This bracket holds the right one of two motor-driven rollers that grip a tennis ball and throw it. Datum: machine centre x 0, front y 0, floor z 0, in mm.

The roller's axis starts at x 58.5, y 131, z 34 and leans 45° forward of vertical. The roller is 60 in diameter and 56 long from there, and its motor is 46 in diameter. The motor's face is 67 along it, with four M3 threads on a 25 circle and a 12 pilot. The bracket stands on a 3 mm plate, top at z 29, with slots for M4 screws at x 80, y 22 and 73. The slots are 4.5 wide and let the screws move from x 79.5 to 83.

The roller must be set repeatably to four positions. For these the plate has 4.3 mm holes at (x, y) 68.5/68, 69/76, 70.5/60 and 72/52. A flat bar at z 96 links it to its opposite number by an M4 screw at x 83, y 64.

A ball pushes the roller outward with up to 43 N, 39 from the motor's face. Stay inside x 92 in all four positions, and under z 119. We build 100 a year.

The push of 43 N acts at about z 54, between the plate at z 29 and the bar at z 96. The bar therefore takes at most 43 × 25 / 67 = 16 N, and the foot the rest. What matters is stiffness, since any give opens the roller gap.

I print the bracket solid in PETG, lying on its outer side. The layers then lie in the plane of the upright, and its sideways bending pulls along them and not across. In the motor pad the push does pull across them, but with only 6 × 43 × 44 / (36 × 10²) = 3 MPa, which PETG bears.

A foot 26.5 mm wide and 72 mm long spreads the load on the plate. An 11 mm upright rises from it to the bar and the motor pad. The pad is 10 mm thick, with the screw heads sunk so that they grip 6 mm.

Eight dowel seats lie in a row at x 69, 8 mm apart from y 20 to 76. They take two dowels 32 mm apart, and only one such pair at a time lines up with its hole and slot in the plate. A single dowel would not set the position repeatably. The screws have 0.25 mm of play across their slots, 11 mm from the dowel, and the dowel has 0.15 mm in its hole, so the bracket could turn about it and move the roller by up to 51 × (0.25 + 0.15) / 11 = 1.9 mm, while the smallest step is 0.5 mm.

The second dowel stops this turning, but it needs a change to the plate. I ask the plate's designer to shrink the four holes to 4.1 mm, and to add a slot 32 mm ahead of each, 4.1 mm wide in x and 5 mm long in y. The slots lie at (x, y) 68.5/36, 69/44, 70.5/28 and 72/20. The roller then stays within 0.05 + 0.1 × 59 / 32 = 0.23 mm of its place. Without the slots only one dowel can be fitted, and the 1.9 mm remains. Threads are M4 heat-set inserts.

CAD program (CadQuery, mm):

```python
"""Right intake bracket."""

import math
import cadquery as cq

PLAY = 0.3
DOWEL_D = 4
DOWEL_SEAT = 7
M3_CLEAR = 3.4
M3_HEAD = 6.4
M4_INSERT = (5.6, 8.1)  # hole and length of an M4 heat-set insert that is 6.3 over its knurl
PLATE_Z, PLATE_T = 26, 3
PLATE_TOP = PLATE_Z + PLATE_T
ROLLER_D = 60
ROLLER_GAP = 57
ROLLER_TILT = 45
ROLLER_FOOT = (131, 34)
ROLLER_X = (ROLLER_GAP + ROLLER_D) / 2
STATOR_Z = 67
MOUNT_D = 36
MOUNT_T = 10
STATOR_PILOT = 12
MOUNT_GRIP = 6
STATOR_HOLES_D = 25
POST_X = (62, 88.5)
POST_Y = (15, 87)
POST_SCREWS = [(80, 22), (80, 73)]
GAP_DOWEL_X, GAP_DOWEL_Y = 69, {57: 76, 56: 68, 60: 60, 63: 52}  # the rear dowel's place for each roller gap
GAP_DOWEL_SPAN = 32  # the front dowel is so far ahead of it, and keeps the bracket from turning
TIE_Y, TIE_Z, TIE_SCREW_X = 64, 96, 83

(inner, outer), (front, rear) = POST_X, POST_Y
tilt = math.radians(ROLLER_TILT)
roller_frame = cq.Plane(
    origin=(ROLLER_X, *ROLLER_FOOT),
    xDir=(1, 0, 0),
    normal=(0, -math.sin(tilt), math.cos(tilt)),
)

# Post and the arm up to the tie
post = (
    cq.Workplane("YZ", origin=(inner, 0, 0))
    .polyline([
        (front, PLATE_TOP), (rear, PLATE_TOP), (rear, PLATE_TOP + 2),
        (rear - 11, 42), (TIE_Y, 42), (TIE_Y, 68), (55, 68), (29, 42), (front, 42),
    ])
    .close()
    .extrude(outer - inner)
)
arm = (
    cq.Workplane("YZ", origin=(outer - 11, 0, 0))
    .polyline([
        (front + 8, 42), (TIE_Y, 42), (TIE_Y, 64), (86, 86),
        (TIE_Y + 10, TIE_Z), (TIE_Y - 10, TIE_Z),
    ])
    .close()
    .extrude(11)
)

# Tilted stator mount, trimmed at the rear and at the top
mount = (
    cq.Workplane(roller_frame)
    .workplane(offset=STATOR_Z)
    .circle(MOUNT_D / 2)
    .extrude(MOUNT_T)
    .polyline([
        (0, -MOUNT_D / 2), (inner - ROLLER_X, -MOUNT_D / 2),
        (inner - ROLLER_X, -42), (outer - ROLLER_X, -42),
        (outer - ROLLER_X, 8), (4, MOUNT_D / 2 - 1), (0, 0),
    ])
    .close()
    .extrude(MOUNT_T)
    .intersect(cq.Workplane().box(2 * outer, 94.5, TIE_Z + PLATE_T, centered=False))
)

# Stator screws, their heads and the pilot
stator_screws = (
    cq.Workplane(roller_frame)
    .workplane(offset=STATOR_Z)
    .polarArray(STATOR_HOLES_D / 2, 45, 360, 4)
    .circle(M3_CLEAR / 2)
    .extrude(MOUNT_T)
)
stator_heads = (
    cq.Workplane(roller_frame)
    .workplane(offset=STATOR_Z + MOUNT_GRIP)
    .polarArray(STATOR_HOLES_D / 2, 45, 360, 4)
    .circle(M3_HEAD / 2)
    .extrude(MOUNT_T - MOUNT_GRIP)
)
stator_pilot = (
    cq.Workplane(roller_frame)
    .workplane(offset=STATOR_Z)
    .circle((STATOR_PILOT + PLAY) / 2)
    .extrude(MOUNT_T)
)

# Heat-set inserts and dowels
insert_d, insert_l = M4_INSERT
post_inserts = (
    cq.Workplane("XY", origin=(0, 0, PLATE_TOP))
    .pushPoints(POST_SCREWS)
    .circle(insert_d / 2)
    .extrude(insert_l + 1)
)
tie_insert = (
    cq.Workplane("XY", origin=(TIE_SCREW_X, TIE_Y, TIE_Z))
    .circle(insert_d / 2)
    .extrude(-(insert_l + 1))
)
dowels = (
    cq.Workplane("XY", origin=(0, 0, PLATE_TOP))
    .pushPoints([(GAP_DOWEL_X, y - ahead) for y in GAP_DOWEL_Y.values() for ahead in (0, GAP_DOWEL_SPAN)])
    .circle(DOWEL_D / 2)
    .extrude(DOWEL_SEAT)
)

result = (
    post.union(arm)
    .union(mount)
    .cut(stator_screws)
    .cut(stator_heads)
    .cut(stator_pilot)
    .cut(post_inserts)
    .cut(tie_insert)
    .cut(dowels)
)
```
